In a pulp printer's 360 mm square box, this deck covers the drive space and carries the lift screw and four table rails. From its centre (x rearward), it sits on 5 mm ribs centred at y -109.5, -54.5 and 28.5, with 30 mm tabs at x ±135; it passes an 18 mm turning hub at the centre, belts needing 39 x 16 mm at (-72, -164) and 40 x 16 mm at (155.5, -164), and an 8 mm screw at (0, -146) whose bearing stands 13 mm high on the deck, has M5 screws 18.5 mm either side along y and pushes 120 N up or down. Four spacers with 16 mm cross tenons of 5 mm bars stand at x -159 and 119, y ±162, and keep an upper deck 16 mm above this one, which a wall bracket at the screw holds down; the rails lie 98 mm from the centre on each side, their sliders sweep 82 to 106 mm out and ±60 mm along, their clips have 3 mm lugs beyond that and M3 screws at (±98, ±77) and (±77, ±98), and a key must reach two screws at ±(13.1, 13.1) below. Twenty a year, in damp air.

Every interface but two small blocks is a hole or slot through one flat plate, so I cut it by laser from 5 mm clear acrylic. It needs no tooling, stands damp and leaves the drive visible.

The blank is 359.7 mm square, to drop between the walls. Rib and spacer slots are 0.3 mm over their tabs. The four slider slots are 26 x 126.3 mm: 1 mm free on each side of the sliders, and long enough for the clips' lugs. They stop short of each other, so four corner necks about 25 mm wide join the middle to the rest.

The hub gets a 22 mm hole, the screw 10 mm, and the key two 6 mm holes.

The screw stands 34 mm outside the nearest rib. A slider slot lies right behind that rib, so 120 N downward twists the strip along the wall, half each way. Beside the belt's slot, where 49 mm of width is left, that is 3 x 60 x 34 / (49 x 5²) = 5 MPa, which acrylic takes. Upward, the ribs do not hold the deck: a bare plate bows between spacers 278 mm apart. For the 73 mm strip along the wall that is 120 x 278³ / (48 x 3200 x 760) = 22 mm, and still 5.5 mm if the spacers clamped it, but the bearing has only 3 mm to the upper deck and would rub on it. So two acrylic blocks, 15 x 16 mm and 15.8 mm high, are bonded on top at (±26, -146), in line with the screw so that its push does not tilt the strip. They bear on the upper deck, and cut the span to 52 mm and the bow to 120 x 52³ / (48 x 3200 x 760) = 0.14 mm. With the 0.2 mm that they stand clear, the bearing comes 0.34 mm nearer to the upper deck, of its 3 mm. Each block is three pieces of the same sheet, bonded together on edge, so that the laser sets the height and not the sheet's thickness. The bearing's set screw is turned clear of the blocks to tighten it. The upward push still has to be tested.

CAD program (CadQuery, mm):

```python
"""Lower deck."""

from math import cos, radians, sin
import cadquery as cq

M3_CLEAR = 3.6
M5_CLEAR = 5.5
TAB_PLAY = 0.3
SHEET = 5
HALF = 185
INNER = HALF - SHEET
RIB_Y, RIB_TAB, RIB_TAB_X = (-112, -57, 26), 30, (-135, 135)
SPACER, SPACER_BAR, SPACER_X, SPACER_Y = 16, 5, (-159, 119), 162
SHAFT_HOLE = 10
MAIN_X = -72
RELAY_X = 155
FEED_X = 158
KFL_PITCH = 37
CRANK_SLOT, FEED_SLOT, BELT_SLOT_Y = (39, 16, 5), (40, 16, 5), -164
CARRIER_ANGLE = 45
CARRIER_KEY = 6
HUB_D = 18
RAIL_AT = 98
X_TRAVEL = 50
SLIDER_LENGTH = 20
SLIDER_IN = 16
SLIDER_OUT = 8
CLIP_AT = X_TRAVEL + SLIDER_LENGTH / 2
CLIP_LUG = 3
CLIP_SCREW = 77
SCREW_Y = -146
BLOCK, BLOCK_AT = (3 * SHEET, 16, 15.8), 26  # each block is three pieces of sheet on edge
SIDES = (-1, 1)


def polar(radius, angle):
    return radius * cos(radians(angle)), radius * sin(radians(angle))


def bearing_holes(x, y, angle=0):
    """The two screw holes of a KFL08 flange bearing."""
    dx, dy = polar(KFL_PITCH / 2, angle)
    return [(x - dx, y - dy), (x + dx, y + dy)]


def belt_slot(x, length, width, radius):
    slot = cq.Sketch().rect(length, width).vertices().fillet(radius)
    return slot.moved(cq.Location(cq.Vector(x, BELT_SLOT_Y, 0)))


CLIP_HOLES = [p for a in SIDES for b in SIDES for p in ((a * RAIL_AT, b * CLIP_SCREW), (a * CLIP_SCREW, b * RAIL_AT))]
RIB_SLOTS = [(x, y + SHEET / 2) for x in RIB_TAB_X for y in RIB_Y]
SPACERS = [(x, s * SPACER_Y) for x in SPACER_X for s in SIDES]

SLIDER_AT = RAIL_AT - (SLIDER_IN - SLIDER_OUT) / 2
SLIDER_SLOT = SLIDER_IN + SLIDER_OUT + 2, 2 * (CLIP_AT + CLIP_LUG) + TAB_PLAY

deck = (
    cq.Workplane("XY")
    .rect(2 * INNER - TAB_PLAY, 2 * INNER - TAB_PLAY)
    .extrude(SHEET)
    .faces(">Z")
    .workplane(origin=(0, 0, 0))
    .placeSketch(
        belt_slot(MAIN_X, *CRANK_SLOT),
        belt_slot((RELAY_X + FEED_X) / 2 - 1, *FEED_SLOT),
    )
    .cutThruAll()
    .pushPoints(SPACERS)
    .rect(SPACER + TAB_PLAY, SPACER_BAR + TAB_PLAY)
    .cutThruAll()
    .pushPoints(SPACERS)
    .rect(SPACER_BAR + TAB_PLAY, SPACER + TAB_PLAY)
    .cutThruAll()
    .pushPoints([(0, SCREW_Y)])
    .circle(SHAFT_HOLE / 2)
    .cutThruAll()
    .pushPoints(RIB_SLOTS)
    .rect(RIB_TAB + TAB_PLAY, SHEET + TAB_PLAY)
    .cutThruAll()
    # the sliders run in these slots
    .pushPoints([(s * SLIDER_AT, 0) for s in SIDES])
    .rect(*SLIDER_SLOT)
    .cutThruAll()
    .pushPoints([(0, s * SLIDER_AT) for s in SIDES])
    .rect(*SLIDER_SLOT[::-1])
    .cutThruAll()
    .pushPoints([(0, 0)])
    .circle(HUB_D / 2 + 2)
    .cutThruAll()
    # a key reaches the bush carrier's screws
    .pushPoints(bearing_holes(0, 0, CARRIER_ANGLE))
    .circle(CARRIER_KEY / 2)
    .cutThruAll()
    .pushPoints(CLIP_HOLES)
    .circle(M3_CLEAR / 2)
    .cutThruAll()
    .pushPoints(bearing_holes(0, SCREW_Y, 90))
    .circle(M5_CLEAR / 2)
    .cutThruAll()
    # bonded on; these blocks bear on the upper deck when the screw pushes up
    .pushPoints([(s * BLOCK_AT, SCREW_Y) for s in SIDES])
    .rect(*BLOCK[:2])
    .extrude(BLOCK[2])
)

result = deck
```
